The end stop of a robot's base axis is a steel block that swings about 26° each way before it rests against a post. This part is its pivot. Heights are from the block's seat on the cast base.

- Base: bore 25 H7, 28 deep, with a vent at its floor.
- Block: 36 high, bore 26 H7. It must turn freely and can't be allowed to lift off.
- The block's flat top reaches only 17 from the pivot axis on one side; a tooth rises there.
- The robot's arm passes 72 above the seat.
- With the axis pushing at its peak torque, about 750 N m of bending reaches the pivot at seat level. A runaway hit of 110 J, softened by rubber, may add to this; an inspection follows.
- The pivot must be removable from above.
- Greased, but outside the robot's seals, so it gets wet. 300 a year.

Bending at the seat settles the steel. A solid 25 mm section has a modulus of 1.53 cm³, so 750 N m gives about 490 MPa. That is too much for plain C45. Quenched and tempered 42CrMo4 yields at roughly 750 MPa in this size. The force of a full hit isn't known and has to be tested.

The pin is turned in one piece. Its lower 29 mm is 25.04 mm across and is pressed to the floor of the bore, which sets the height of everything above. The next length is 25.9 mm, a running fit in the block. The head is 31 mm across, so its 15.5 mm radius stays on the flat beside the tooth. It sits 0.3 mm above the block, which leaves it free to swing but not to lift.

An M8 thread in the head takes a puller. It ends well above the highly stressed section.

The part in FreeCAD (millimetres):

```python
"""J1 stop pin. z = 0 is its lower end, on the floor of the bore; the block's seat is at z = 28.
BASE_TOP (level with the block's top), STOP_SEAT and STOP_PIN_FLOOR are heights above the robot's floor."""

import math
import FreeCAD as App
import Part
from FreeCAD import Vector

LEAD_IN = 0.5
PITCH = {3: 0.5, 4: 0.7, 5: 0.8, 6: 1, 8: 1.25, 10: 1.5, 12: 1.75}
TAP_DRILL = {3: 2.5, 4: 3.3, 5: 4.2, 6: 5, 8: 6.8, 10: 8.5, 12: 10.2}
BASE_TOP = 214
STOP_SEAT = 178
STOP_PIN_D = 25
STOP_PIVOT_D = 26
STOP_PIN_FLOOR = 150
STOP_PIN_HEAD = (31, 6)
STOP_PLAY = 0.3


def turned(points):
    """A turned piece, from its half section in the plane XZ, through (radius, height)."""
    points = [Vector(r, 0, z) for r, z in points]
    face = Part.Face(Part.makePolygon(points + points[:1]))
    return face.revolve(Vector(0, 0, 0), Vector(0, 0, 1), 360)


STOP_PIN_SEAT, STOP_PIN_SHANK = STOP_SEAT + 1 - STOP_PIN_FLOOR, BASE_TOP + STOP_PLAY - STOP_PIN_FLOOR  # pressed to the floor of its bore, so that the head leaves the stop free
top = STOP_PIN_SHANK + STOP_PIN_HEAD[1]
seat_r = (STOP_PIN_D + 0.04) / 2
pivot_r = (STOP_PIVOT_D - 0.1) / 2
head_r = STOP_PIN_HEAD[0] / 2

# thread for a puller
d, depth = 8, 12
core_r = TAP_DRILL[d] / 2
core_depth = depth + math.ceil(2.5 * PITCH[d])
tip = core_depth + core_r * math.tan(math.radians(20))

result = turned([
    (0, 0),
    (seat_r - LEAD_IN, 0),
    (seat_r, LEAD_IN),
    (seat_r, STOP_PIN_SEAT),
    (pivot_r, STOP_PIN_SEAT),
    (pivot_r, STOP_PIN_SHANK),
    (head_r - LEAD_IN, STOP_PIN_SHANK),
    (head_r, STOP_PIN_SHANK + LEAD_IN),
    (head_r, top - LEAD_IN),
    (head_r - LEAD_IN, top),
    (d / 2, top),
    (d / 2, top - depth),
    (core_r, top - depth),
    (core_r, top - core_depth),
    (0, top - tip),
])
Part.show(result)
```
